A 22 kg battery stands on the floor of a rail cart and is lifted out for service. The tray locates it. Distances are from the battery's centre.

- Battery: 260 mm along x, 312 mm along y, 165 mm high, edges rounded to 4 mm.
- Two straps, 30 mm wide, pass over it along x at y ±65. Their feet extend to x ±158 and are screwed down with M5 at x ±147. The straps hold the battery along x and downward.
- The tray must hold it along y, where braking gives about 26 N.
- A gearbox stands at x 161 and a partition at y 164.
- The floor below is flat steel and can be tapped.
- Dry surroundings, with dust. One tray per cart, 200 carts a year.

Only the y direction is left for the tray, so two lips are enough and the other sides stay open. A 2 mm sheet of galvanised DX51D, laser-cut and bent twice, does it without any coating afterwards.

The lips are 20 mm high and stand 313 mm apart inside, which leaves the battery 1 mm of play for lifting out. The bends have a 2 mm inner radius. The battery's own 4 mm edges clear that, so it stands flat.

Along x the sheet is 316 mm long, as far as the strap feet reach, and ends 3 mm from the gearbox. Across the lips it measures 317 mm, 5.5 mm short of the partition. Four 5.5 mm holes at x ±147, y ±65 lie under the strap feet. The same M5 screws hold strap and tray to the floor, so the tray needs none of its own.

The part in build123d (millimetres):

```python
"""Battery tray."""

from functools import cache
from build123d import *

SKIN = 2
BATTERY = (260, 312, 165)
TRAY_LIP = 20
STRAP_FOOT = 28
STRAP_Y = 65
ON = (Align.CENTER, Align.CENTER, Align.MIN)
SIDES = (1, -1)
CLEAR = {3: 3.4, 4: 4.5, 5: 5.5, 6: 6.6, 8: 9, 10: 11, 12: 13.5}


def grid(dx, dy, x=0, y=0):
    """The corners of a rectangle about (x, y); its two ends if one side is 0."""
    return [(x + i, y + j) for i in sorted({-dx / 2, dx / 2}) for j in sorted({-dy / 2, dy / 2})]


def mirrored(points):
    """A symmetric outline from its right half."""
    return points + [(-x, y) for x, y in points[::-1]]


STRAP_SCREWS = BATTERY[0] + 2 * SKIN + STRAP_FOOT + 2


def folded(points, thickness, plane):
    """The section of a strip with square bends along its middle line; the inner radius is one thickness."""
    ways = [(Vector(q) - Vector(p)).normalized() for p, q in zip(points, points[1:])]
    lefts = [Vector(-w.Y, w.X) * thickness / 2 for w in ways]
    shifts = [lefts[0], *[a + b for a, b in zip(lefts, lefts[1:])], lefts[-1]]
    faces = [[Vector(p) + shift * s for p, shift in zip(points, shifts)] for s in SIDES]
    with BuildSketch(plane) as section:
        with BuildLine():
            Polyline(*faces[0], *faces[1][::-1], close=True)
        make_face()
        for k, (a, b) in enumerate(zip(ways, ways[1:]), 1):
            for face, s in zip(faces, SIDES):
                fillet(section.vertices().sort_by_distance(face[k])[0], thickness if s * a.cross(b).Z > 0 else 2 * thickness)
    return section.sketch


STRAP_L = BATTERY[0] + 2 * STRAP_FOOT
TRAY_W = BATTERY[1] + 1 + 2 * SKIN
TRAY_FOLD = mirrored([((TRAY_W - SKIN) / 2, TRAY_LIP), ((TRAY_W - SKIN) / 2, SKIN / 2)])


@cache
def make_battery_tray():
    with BuildPart() as tray:
        extrude(folded(TRAY_FOLD, SKIN, Plane.YZ), STRAP_L / 2, both=True)
        with Locations(*grid(STRAP_SCREWS, 2 * STRAP_Y)):
            Cylinder(CLEAR[5] / 2, SKIN, align=ON, mode=Mode.SUBTRACT)
    return tray.part


result = make_battery_tray()
```
